- Draws air through three heat sinks in a 1U switch and sends it out at the rear: 2.5 l/s, also with one of its two fans stopped.
- Datum: x from the outlet's middle, y from the case's front, z from its underside, mm.
- Sinks: x -57.2 to 57.2, y 98-158, tops at z 39.8.
- Outlet holes: x ±50.5, z 3.4-40.2, in a wall with its inner face at y 234.2. That wall's top flange starts at y 225, underside at z 42.4.
- Floor at z 0.8, lid at z 43.2. Circuit board, top at z 6.6, ends at y 168.
- Two fans, 40 x 40 x 20, holes 32 apart, 4.2 screws; their leads run to plugs at x ±67.5, y 158.
- M3 threads at x ±66.5: y 135, seat at z 6.6; y 192, seat at z 5.
- 8,000 a year; air to 60 °C.

I fold a hood from 0.8 mm galvanised steel in a progressive die: a roof, two sides 120 mm apart over their outer faces, and a bulkhead for the fans. It starts at y 125, over the rear half of the sinks, and leaves 2 mm beside them and 2.4 mm above, so most of the air has to take the fins.

The bulkhead is bent down from the roof at y 200. The fans hang side by side in front of it, 4 mm apart, over 36 mm bores. Each is held by two countersunk screws. The 33 mm behind it let either fan use the whole outlet. There the roof is left out and the lid closes the top, because the wall's flange is in the way; the sides run on to 0.5 mm from the wall.

Over the board the sides end 1 mm above it. They stay at that height to y 180, 12 mm past the board's end, so that the duct can slide back under the wall's flange. Air can get in there without passing the sinks: through 118 x 4.2 mm under the board, 12 x 6.8 mm under each side, 14 x 4.2 mm under each rear foot and 60 mm² in each slot for the fan leads, some 900 mm² in all, against some 2,000 mm² between the fins. So I ask the board's designer for a foam strip stuck under the board's rear edge, x -60 to 60, y 158 to 168 and 5 mm high; pressed down to the 4.2 mm there, it closes 500 mm² of this. The other 400 mm² stay open, so the 2.5 l/s through the sinks must be measured on a sample, with one fan stopped. Slots 5 mm wide, open at the bottom, let the fan leads slip in. Four feet, 12 mm wide, turn outward at the two seat heights.

The part in FreeCAD (millimetres):

```python
"""Air duct. A hood from the heat sinks to the honeycomb; its bulkhead, at y = 0, carries the rear fans"""

import FreeCAD as App
import Part
from FreeCAD import Vector

D = 235
T = 0.8  # galvanised steel sheet
SEAM = 0.5
SINK_DEPTH = 0.55  # of the countersinks for screws
FAN_HEAD = 6.2
ZINC_R = 0.8  # bend radius in sheet that stays unpainted
NOTCH = 1
STANDOFF_H = 5
BOARD_T = 1.6
BOARD_TOP = STANDOFF_H + BOARD_T
SCREW_HOLE = 3.2
FAN_T = 20
FAN_P = 32
FAN_Z = 21.4
FAN_SCREWS = [(-FAN_P / 2, FAN_P / 2), (FAN_P / 2, -FAN_P / 2)]
DUCT_Y, DUCT_W, DUCT_L, DUCT_Z, DUCT_BORE, FAN_OFF = 200, 120, 75, (1.3, 43), 36, 22
FEET, FOOT_W, FOOT_L, FOOT_OFF = [(-65, BOARD_TOP), (-8, STANDOFF_H)], 12, 11, 6.5  # one pair on the board, one behind it
FOOT_SCREWS = [(s * (DUCT_W / 2 + FOOT_OFF), y) for y, z in FEET for s in (-1, 1)]
LEAD_Y = -26
LEAD_SLOT = (5, 21)
SIDES = (-1, 1)


def block(x, y, z):
    """A box between two values on each axis."""
    size = [abs(b - a) for a, b in (x, y, z)]
    return Part.makeBox(*size, Vector(min(x), min(y), min(z)))


def about(size, middle=0):
    return middle - size / 2, middle + size / 2


def rounded(box, radius, bends):
    """A block with a fillet on the edge farthest out in each of the directions."""
    edges = [max(box.Edges, key=lambda e: e.CenterOfMass.dot(way)) for way in bends]
    return box.makeFillet(radius, edges)


def folded(outer, inner, bends):
    """A bent sheet, from the blocks outside and inside it."""
    return rounded(outer, ZINC_R + T, bends).cut(rounded(inner, ZINC_R, bends))


bend, side, reach = T + ZINC_R, DUCT_W / 2, D - T - SEAM - DUCT_Y
low, top = DUCT_Z
end, (slot_w, slot_top) = T - bend - NOTCH, LEAD_SLOT

duct = folded(
    block(about(DUCT_W), (-DUCT_L, reach), (low, top)),
    block(about(DUCT_W - 2 * T), (-DUCT_L, reach), (low, top - T)),
    [Vector(s, 0, 1) for s in SIDES],
)
duct = duct.cut(block(about(DUCT_W), (end, reach), (top - bend - NOTCH, top)))
duct = duct.cut(block(about(DUCT_W), (-DUCT_L, -FAN_T), (low, BOARD_TOP + 1)))  # over the board

# the fans' leads slip in from below
front, back = about(slot_w, LEAD_Y)
shoulder = slot_top - slot_w / 2
arch = Part.Arc(
    Vector(-side, front, shoulder), Vector(-side, LEAD_Y, slot_top), Vector(-side, back, shoulder)
).toShape()
legs = Part.makePolygon([
    Vector(-side, back, shoulder),
    Vector(-side, back, low),
    Vector(-side, front, low),
    Vector(-side, front, shoulder),
])
duct = duct.cut(Part.Face(Part.Wire([arch] + legs.Edges)).extrude(Vector(DUCT_W, 0, 0)))

bulkhead = folded(
    block(about(2 * (side - bend)), (end, T), (low, top)),
    block(about(2 * (side - bend)), (end, 0), (low, top - T)),
    [Vector(0, 1, 1)],
)
duct = duct.fuse(bulkhead)
for s in SIDES:  # behind the bulkhead the sides rise to the rear flange
    duct = duct.fuse(block((s * (side - T), s * side), (T, reach), (top - bend - NOTCH, top - T)))

for y, z in FEET:
    knee = z + bend + NOTCH
    duct = duct.cut(block(about(DUCT_W), about(FOOT_W + 2 * NOTCH, y), (low, knee)))
    foot = folded(
        block((side - T, side + FOOT_L), about(FOOT_W, y), (z, knee)),
        block((side, side + FOOT_L), about(FOOT_W, y), (z + T, knee)),
        [Vector(-1, 0, -1)],
    )
    duct = duct.fuse(foot).fuse(foot.mirror(Vector(0, 0, 0), Vector(1, 0, 0)))
duct = duct.removeSplitter()

for x, y in FOOT_SCREWS:
    duct = duct.cut(Part.makeCylinder((SCREW_HOLE + 0.2) / 2, top - low, Vector(x, y, low)))

rear = Vector(0, 1, 0)
screw_r = FAN_HEAD / 2 - SINK_DEPTH
for s in SIDES:
    duct = duct.cut(Part.makeCylinder(DUCT_BORE / 2, T, Vector(s * FAN_OFF, 0, FAN_Z), rear))
    for x, drop in FAN_SCREWS:
        hole = Vector(s * FAN_OFF + x, 0, FAN_Z - drop)
        sink = hole + Vector(0, T - SINK_DEPTH, 0)
        duct = duct.cut(Part.makeCylinder(screw_r, T, hole, rear))
        duct = duct.cut(Part.makeCone(screw_r, FAN_HEAD / 2, SINK_DEPTH, sink, rear))

result = duct.removeSplitter()
Part.show(result)
```
